- Turning shoulder of a picking arm: carries the upper arm and its drive. 60 a year.
- Datum: J1's vertical axis at its gearbox's output face; x forward, y left, z up.
- Below: output 100 mm across, twelve M8 on a 76 circle, cable sleeve of 34 in the middle. The gearbox's fixed housing, 130 across, ends at z −4.5. The fixed base ends at z −6; its stop pin, 10 thick at radius 86.5, rises to z 4. Travel ±172°.
- J2 lies across at x 100, z 235; the upper arm's barrel is 176 wide and 88 in radius.
- Left: gearbox with a 130 body and 156 flange, seated at y 109. Motor 170 long on a 152 plate, seated at y 125, axis at x −45, z 90.
- Right: bearing journal, pilot 102, seated at y −105.
- Behind: M20 gland for the vacuum lines' conduit, seated at x −137, z 55. On the roof, at z 139: lid 132 across, under which J1's screws go in.
- Gearbox and motor come out sideways, under covers.
- Each axis peaks at 750 N m.

This is a hollow box with two cheeks and seats on five sides, so I cast it in A356 with a sand core and machine the seats. Walls are about 6 mm, 9 at the rims where the covers sit, with 1.2° of draft.

The cheeks' inner faces are 182 apart, which leaves 3 mm on each side of the barrel. Metal stays thick where drives bolt on: 18 mm under the gearbox flange, 11 under the motor plate, 14 under the journal.

The floor is 17.5 mm thick out to its round edge at radius 95, and to 98 where the body runs on, because it takes J1's twelve screws and the stop. Over the output the pilot leaves 14.5 mm, and 13 under the screws' heads. The pin runs in a groove 11 wide and 8 deep, which leaves 9.5 mm over it. The groove's ends leave a lug about 13 mm thick. At peak torque the pin presses on it with 750 / 0.0865 = 8.7 kN. The underside sits 3 mm below the output face: that forms the pilot, and still clears the base by 3 and the gearbox's housing by 1.5.

The model, in build123d:

```python
"""Swing. z is measured from the floor: the brief's datum lies at z = J1_Z, 963 up."""

import math
from collections import namedtuple
from build123d import *

J2_X, J2_Z = 100, 1198
Reducer = namedtuple("Reducer", "ratio od seat flange body end length circle count thread out_d out_circle out_count out_thread bore shaft in_d in_circle in_thread")
LARGE = Reducer(105, 156, 24, 14, 130, 55, 58, 143, 12, 6, 100, 76, 12, 8, 36, 44, 54, 45, 4)  # cycloidal, size 42
MIDDLE = Reducer(100, 130, 20, 11, 104, 40, 43, 117, 12, 5, 88, 66, 12, 6, 36, 44, 54, 45, 4)  # strain wave, size 32
SMALL = Reducer(50, 84, 14, 7, 66, 26, 29, 75, 8, 3, 56, 40, 6, 4, 21, 26, 34, 27.5, 3)  # strain wave, size 20
TINY = Reducer(50, 74, 14, 7, 58, 31, 31, 66, 8, 3, 50, 42, 8, 3, 8, 16, 16, 0, 0)  # strain wave, size 17, with a motor flange
PILOT = 3  # depth of an output in the link that it carries
ZERO_NOTCH = (5, 4)
Belt = namedtuple("Belt", "teeth small large width hub reach")
ARM_BELT = Belt(118, 32, 40, 16, 8, 25)
BELT_PITCH = 5
PULLEY_PILOT = 1.5
Plate = namedtuple("Plate", "d length t along across thread")
LARGE_PLATE = Plate(152, 112, 6.35, 14, 66, 6)
TENSION = 3  # travel of a motor plate
Journal = namedtuple("Journal", "d od width shoulder pilot seat flange t circle thread bore")
LARGE_JOURNAL = Journal(80, 100, 10, 95, 102, 17, 127, 6, 115, 5, 68)
JOINT_GAP = 3  # between a barrel and its cheek
WALL = 6  # of the castings
RIM = 9  # where a cover seats
DRAFT = math.tan(math.radians(1.2))
CAST_STOCK = 2.5
GASKET = 0.8
COVER_FOOT = 6
COVER_INSET = 5
J1_Z = 963  # output face of J1
STOP_R = 86.5
STOP_GROOVE = (11, 8)
STOP_LUG = 8
SWING_BOTTOM, SWING_ROOF, SWING_NOSE, SKIRT_R = 960, 1102, 72, 95
SWING_PAD_R = STOP_R + STOP_GROOVE[0] / 2 + WALL  # where the body runs on, the thick floor reaches a wall beyond the stop's groove; its round edge lies only 3 beyond
SWING_HALF, SWING_R, SWING_BACK_R, SWING_SLOPE = 143, 88, 90, 45
SWING_COVER_H = 31
LID_R = 66
LID_OPENING = 98
BARREL_HALF = 88
RING_POST = 28
SWING_GLAND = (-137, 1018)
PITCH = {3: 0.5, 4: 0.7, 5: 0.8, 6: 1, 8: 1.25, 10: 1.5, 12: 1.75, 20: 1.5}  # M20 is the fine thread of glands
TAP_DRILL = {3: 2.5, 4: 3.3, 5: 4.2, 6: 5, 8: 6.8, 10: 8.5, 12: 10.2, 20: 18.5}
CLEARANCE = {3: 3.4, 4: 4.5, 5: 5.5, 6: 6.6, 8: 9, 10: 11, 12: 14}
DRILL_POINT = math.tan(math.radians(20))  # of a 140 degree drill
UP = (Align.CENTER, Align.CENTER, Align.MIN)
DOWN = (Align.CENTER, Align.CENTER, Align.MAX)


def frame(origin, z, x):
    return Location(Plane(origin, x_dir=x, z_dir=z))


def lift(z):
    return Pos(0, 0, z)


FLIP = Rot(180, 0, 0)


def polar(r, angle):
    return r * math.cos(math.radians(angle)), r * math.sin(math.radians(angle))


def bolt_circle(d, count, start=None):
    start = 180 / count if start is None else start
    return [polar(d / 2, start + k * 360 / count) for k in range(count)]


def corners(x, y):
    return [(x, y), (-x, y), (-x, -y), (x, -y)]


Holes = namedtuple("Holes", "face points d depth kind through sink", defaults=("clear", True, 0))
Bore = namedtuple("Bore", "face d depth lead through", defaults=(0.5, False))


def clear(face, points, thread, wall):
    return Holes(face, points, CLEARANCE[thread], wall)


def tapped(face, points, thread, engaged):
    return Holes(face, points, thread, engaged + 2 * PITCH[thread], "tap", False)


def tapped_through(face, points, thread, wall):
    return Holes(face, points, thread, wall, "tap")


def drilled_depth(holes):
    """How deep the drill's full diameter goes."""
    if holes.through:
        return holes.depth + 0.5
    return holes.depth + {"tap": 2 * PITCH.get(holes.d, 0), "ream": 1}.get(holes.kind, 0)


def turned(profile):
    """A solid of revolution about Z through (r, z) or (r, z, chamfer)."""
    with BuildPart() as solid:
        with BuildSketch(Plane.XZ):
            Polygon(*chamfered(profile), align=None)
        revolve(axis=Axis.Z)
    return solid.part


def chamfered(profile):
    points = []
    for k, (r, z, *size) in enumerate(profile):
        if not size:
            points.append((r, z))
            continue
        for other in (profile[k - 1], profile[(k + 1) % len(profile)]):
            share = size[0] / math.dist((r, z), other[:2])
            points.append((r + (other[0] - r) * share, z + (other[1] - z) * share))
    return points


def cutter(feature):
    """The room that one hole or bore takes."""
    r = feature.d / 2
    if isinstance(feature, Bore):
        bottom = -feature.depth - 0.5 * feature.through
        mouth = [(r, -feature.lead), (r + feature.lead, 0)] if feature.lead else [(r, 0)]
        return turned([(0, bottom), (r, bottom), *mouth, (0, 0)])
    bottom = -drilled_depth(feature)
    if feature.through or feature.kind == "spot":
        wall = [(0, bottom), (r, bottom)]
    elif feature.kind == "clear":
        wall = [(0, bottom - r * DRILL_POINT), (r, bottom)]
    else:
        pilot = TAP_DRILL[feature.d] / 2 if feature.kind == "tap" else r - 0.1
        wall = [(0, bottom - pilot * DRILL_POINT), (pilot, bottom), (pilot, -feature.depth), (r, -feature.depth)]
    mouth = [(r, r - feature.sink / 2), (feature.sink / 2 + 0.8, 0.8), (0, 0.8)] if feature.sink else [(r, 0), (0, 0)]
    return turned([*wall, *mouth])


def machine(features):
    """Cuts holes and bores from the part that is being built."""
    for feature in features:
        tool = cutter(feature)
        with Locations(*[feature.face * Pos(*point) for point in getattr(feature, "points", [(0, 0)])]):
            add(tool, mode=Mode.SUBTRACT)


def outline(circles, grow=0):
    """The face inside a band that runs anticlockwise round circles (x, y, r); r is negative in a hollow."""
    circles = [(x, y, r + grow) for x, y, r in circles]
    pairs = list(zip(circles, circles[1:] + circles[:1]))
    normals = [math.atan2(b[1] - a[1], b[0] - a[0]) - math.acos((a[2] - b[2]) / math.dist(a[:2], b[:2])) for a, b in pairs]

    def at(circle, angle):
        return circle[0] + circle[2] * math.cos(angle), circle[1] + circle[2] * math.sin(angle)

    edges = []
    for k, (a, b) in enumerate(pairs):
        sweep = (normals[k] - normals[k - 1]) % math.tau - (math.tau if a[2] < 0 else 0)
        edges.append(Edge.make_three_point_arc(at(a, normals[k - 1]), at(a, normals[k - 1] + sweep / 2), at(a, normals[k])))
        edges.append(Edge.make_line(at(a, normals[k]), at(b, normals[k])))
    return Face(Wire(edges))


def grown(circles, by):
    return [(x, y, r + by) for x, y, r in circles]


def zero_notch(face, r, angle, notch=ZERO_NOTCH):
    """The outline of a notch that runs from this radius outward."""
    with BuildSketch(Plane(face)) as slot:
        with Locations(Rot(0, 0, angle) * Pos(r + 9, 0)):
            SlotOverall(18, notch[0])
    return slot.sketch.face()


def stack(levels, plane=Plane.XY):
    """A ruled loft through outlines (height, circles)."""
    with BuildPart() as solid:
        loft([plane.offset(height) * outline(circles) for height, circles in levels], ruled=True)
    return solid.part


def across(levels):
    """The same through side views (y, circles in x and z)."""
    return stack([(-y, circles) for y, circles in levels], Plane.XZ)


def mirrored(levels):
    """Side views from the middle outward, and their mirror images."""
    return [(-y, circles) for y, circles in levels[::-1] if y] + levels


def drafted(circles, half, stock=0):
    """A side view, true at both ends and drafted from the middle."""
    return across(mirrored([(0, grown(circles, half * DRAFT)), (half + stock, grown(circles, -stock * DRAFT))]))


def prism(circles, y0, y1):
    with BuildPart() as solid:
        extrude(Plane.XZ.offset(-y0) * outline(circles), amount=y1 - y0, dir=(0, 1, 0))
    return solid.part


def disc(x, z, r, y0, y1):
    return Solid.make_cylinder(r, y1 - y0, Plane((x, y0, z), z_dir=(0, 1, 0)))


def pitch_radius(teeth):
    return teeth * BELT_PITCH / math.tau


def centres(belt):
    """Distance of the pulleys' axes."""
    free = BELT_PITCH * (belt.teeth - (belt.small + belt.large) / 2)
    return (free + math.sqrt(free**2 - 8 * (pitch_radius(belt.large) - pitch_radius(belt.small)) ** 2)) / 4


def belt_height(reducer, belt):
    return reducer.length - PULLEY_PILOT + (belt.width + 1) / 2


def motor_seat(reducer, belt):
    return Pos(centres(belt), 0, belt_height(reducer, belt) - belt.reach)


def plate_points(plate):
    return corners(plate.along, plate.across)


def flange_points(reducer):
    return bolt_circle(reducer.circle, reducer.count)


def output_points(reducer):
    return bolt_circle(reducer.out_circle, reducer.out_count)


def journal_points(journal):
    return bolt_circle(journal.circle, 6)


def zero_hole(face, journal, depth, through=True):
    """At a joint's zero a gauge pin goes through journal and cheek into the barrel"""
    return Holes(face, [(journal.circle / 2, 0)], journal.thread, depth, "ream", through)


FLANGE_SCREW = {LARGE: 25, MIDDLE: 20, SMALL: 12, TINY: 12}  # lengths
OUTPUT_GRIP = {LARGE: 13, MIDDLE: 11, SMALL: 8, TINY: 5.5}
COVER_SCREW = 14


def side_frame(x, y, z, angle, side=1):
    """On a side face: z points out of that side, x at the angle from forward to up."""
    c, s = polar(1, angle)
    return frame((x, side * y, z), (0, side, 0), (c, 0, s))


SWING_ANGLE = 180 + SWING_SLOPE
J2_MOTOR = tuple(a + b for a, b in zip((J2_X, J2_Z), polar(centres(ARM_BELT), SWING_ANGLE)))
J1_DRIVE = frame((0, 0, J1_Z), (0, 0, -1), (0, 1, 0))
J2_DRIVE = side_frame(J2_X, BARREL_HALF - PILOT, J2_Z, SWING_ANGLE)
J2_FAR = side_frame(J2_X, BARREL_HALF, J2_Z, SWING_ANGLE, -1)
Cover = namedtuple("Cover", "length rim face height screws")
SWING_COVER = Cover(centres(ARM_BELT), (SWING_R, SWING_BACK_R), (70, 78), SWING_COVER_H, (0.15, 0.55, 0.95))
SWING_RIMS = [side_frame(J2_X, SWING_HALF, J2_Z, SWING_ANGLE, side) for side in (1, -1)]


def cover_points(cover):
    a, b = (r - COVER_INSET for r in cover.rim)
    lean = math.asin((a - b) / cover.length)
    sides = [(share * cover.length + (r := a + share * (b - a)) * math.sin(lean), side * r * math.cos(lean)) for share in cover.screws for side in (1, -1)]
    return [(-a, 0), *sides, (cover.length + b, 0)]


def cheek_cuts(rims, cover, drive, reducer, belt, plate, far, journal, rim_z):
    """What both cheeks of a fork get: seats of reducer, motor plate and journal, and the covers' threads. rim_z: the rim in the drive's frame."""
    seat, ledge = drive * lift(reducer.seat), motor_seat(reducer, belt)
    cheek, far_rim = reducer.seat - PILOT - JOINT_GAP, rim_z - PILOT
    return [
        Bore(drive * lift(rim_z), reducer.od + 1, rim_z - reducer.seat, 0),
        Bore(seat, reducer.body, cheek, through=True),
        tapped(seat, flange_points(reducer), reducer.thread, FLANGE_SCREW[reducer] - reducer.flange) if reducer is LARGE else tapped_through(seat, flange_points(reducer), reducer.thread, cheek),
        Bore(drive * Pos(centres(belt), 0, rim_z), plate.d + TENSION, rim_z - ledge.position.Z, 0),
        tapped_through(drive * ledge, plate_points(plate), plate.thread, LEDGE),
        Bore(far * lift(far_rim), journal.flange + 2, far_rim - journal.seat, 0),
        Bore(far * lift(journal.seat), journal.pilot, journal.seat - JOINT_GAP, through=True),
        tapped_through(far * lift(journal.seat), journal_points(journal), journal.thread, journal.seat - JOINT_GAP),
        zero_hole(far * lift(journal.seat), journal, journal.seat - JOINT_GAP),
        *[tapped(rim, cover_points(cover), 4, COVER_SCREW - COVER_FOOT - GASKET) for rim in rims],
    ]


LEDGE = 11  # thickness under a motor plate
SWING_SIDE = [(J2_X, J2_Z, SWING_R), (*J2_MOTOR, SWING_BACK_R)]
SWING_GAP = [(SWING_NOSE - 20, SWING_ROOF - 20, -20), (SWING_NOSE + 12, 1056, 12), (230, 1010, 12), (230, 1310, 12), (-170, 1310, 12), (-170, SWING_ROOF + 12, 12)]
LID_POINTS = bolt_circle(2 * LID_R - 16, 4)
J1_SLEEVE_D = 34
GLAND_SEAT = frame((SWING_GLAND[0], 0, SWING_GLAND[1]), (-1, 0, 0), (0, 0, 1))
SWING_UNDERSIDE = lift(SWING_BOTTOM) * FLIP
SWING_NOTCH = zero_notch(SWING_UNDERSIDE, SKIRT_R - 7, 0)


def stop_groove():
    with BuildSketch(Plane(SWING_UNDERSIDE)) as groove:
        with BuildLine(mode=Mode.PRIVATE) as middle:
            CenterArc((0, 0), STOP_R, STOP_LUG, 360 - 2 * STOP_LUG)
        SlotArc(middle.edge(), STOP_GROOVE[0])
    return groove.sketch.face()


def ring_boss(seat, depth, stock=0, top=RING_POST / 2 + 1):
    return seat * turned([(0, -depth), (top + 3, -depth), (top, 0), *[(top - 1, stock * 0.8)] * bool(stock), (0, stock)])


def swing_mass(stock=0):
    with BuildPart() as mass:
        add(drafted(SWING_SIDE, SWING_HALF, stock))
        add(turned([(0, SWING_BOTTOM), (SKIRT_R, SWING_BOTTOM), (SKIRT_R, 1075), (SKIRT_R - 30, 1098), (0, 1098)]))
        add(ring_boss(GLAND_SEAT, 24, stock))
    return mass.part


def swing_gap(grow=0):
    half = BARREL_HALF + JOINT_GAP + grow
    return prism(grown(SWING_GAP, grow), -half, half)


def swing_room():
    ledge, cheek = J2_DRIVE.position.Y + motor_seat(LARGE, ARM_BELT).position.Z, BARREL_HALF + JOINT_GAP
    floor = J1_Z + OUTPUT_GRIP[LARGE] + 1.5
    with BuildPart() as room:
        add(across(mirrored([(0, grown(SWING_SIDE, -4.5)), (SWING_HALF - 26, grown(SWING_SIDE, -WALL)), (SWING_HALF - 16, grown(SWING_SIDE, -RIM)), (SWING_HALF + 4, grown(SWING_SIDE, -RIM))])))
        add(turned([(0, floor), (SKIRT_R - 14, floor), (SKIRT_R - 7, floor + 7), (SKIRT_R - 7, 1060), (0, 1060)]))
        add(swing_gap(WALL), mode=Mode.SUBTRACT)
        with Locations((0, 0, floor)):
            Cylinder(SWING_PAD_R, 30, align=DOWN, mode=Mode.SUBTRACT)
        add(disc(J2_X, J2_Z, SWING_R + 4, cheek, ledge + CAST_STOCK), mode=Mode.SUBTRACT)  # holds the reducer
        add(disc(*J2_MOTOR, SWING_BACK_R + 2, ledge - LEDGE, ledge + CAST_STOCK), mode=Mode.SUBTRACT)  # holds the motor plate
        add(disc(*J2_MOTOR, 57, cheek + WALL + 1, ledge + 5))
        add(disc(J2_X, J2_Z, SWING_R + 4, -BARREL_HALF - LARGE_JOURNAL.seat - CAST_STOCK, -cheek), mode=Mode.SUBTRACT)  # holds the journal
        with Locations((0, 0, SWING_ROOF - WALL - 2)):
            Cylinder(LID_OPENING / 2, WALL + 4, align=UP)
    return room.part


def swing_cuts():
    return [
        *cheek_cuts(SWING_RIMS, SWING_COVER, J2_DRIVE, LARGE, ARM_BELT, LARGE_PLATE, J2_FAR, LARGE_JOURNAL, SWING_HALF - J2_DRIVE.position.Y),
        Bore(J1_DRIVE * lift(PILOT), LARGE.out_d, PILOT),
        Bore(J1_DRIVE, J1_SLEEVE_D, OUTPUT_GRIP[LARGE] + 1.5, through=True),
        clear(J1_DRIVE, output_points(LARGE), LARGE.out_thread, OUTPUT_GRIP[LARGE]),
        Holes(lift(J1_Z + OUTPUT_GRIP[LARGE] + 1.5), output_points(LARGE), 18, 1.5, "spot", False),
        tapped_through(lift(SWING_ROOF), LID_POINTS, 4, WALL),
        tapped_through(GLAND_SEAT, [(0, 0)], 20, 22),
    ]


with BuildPart() as swing:
    add(swing_mass())
    add(swing_gap(), mode=Mode.SUBTRACT)
    add(swing_room(), mode=Mode.SUBTRACT)
    extrude(stop_groove(), amount=-STOP_GROOVE[1], mode=Mode.SUBTRACT)
    extrude(SWING_NOTCH, amount=-ZERO_NOTCH[1], mode=Mode.SUBTRACT)
    machine(swing_cuts())

result = swing.part
```
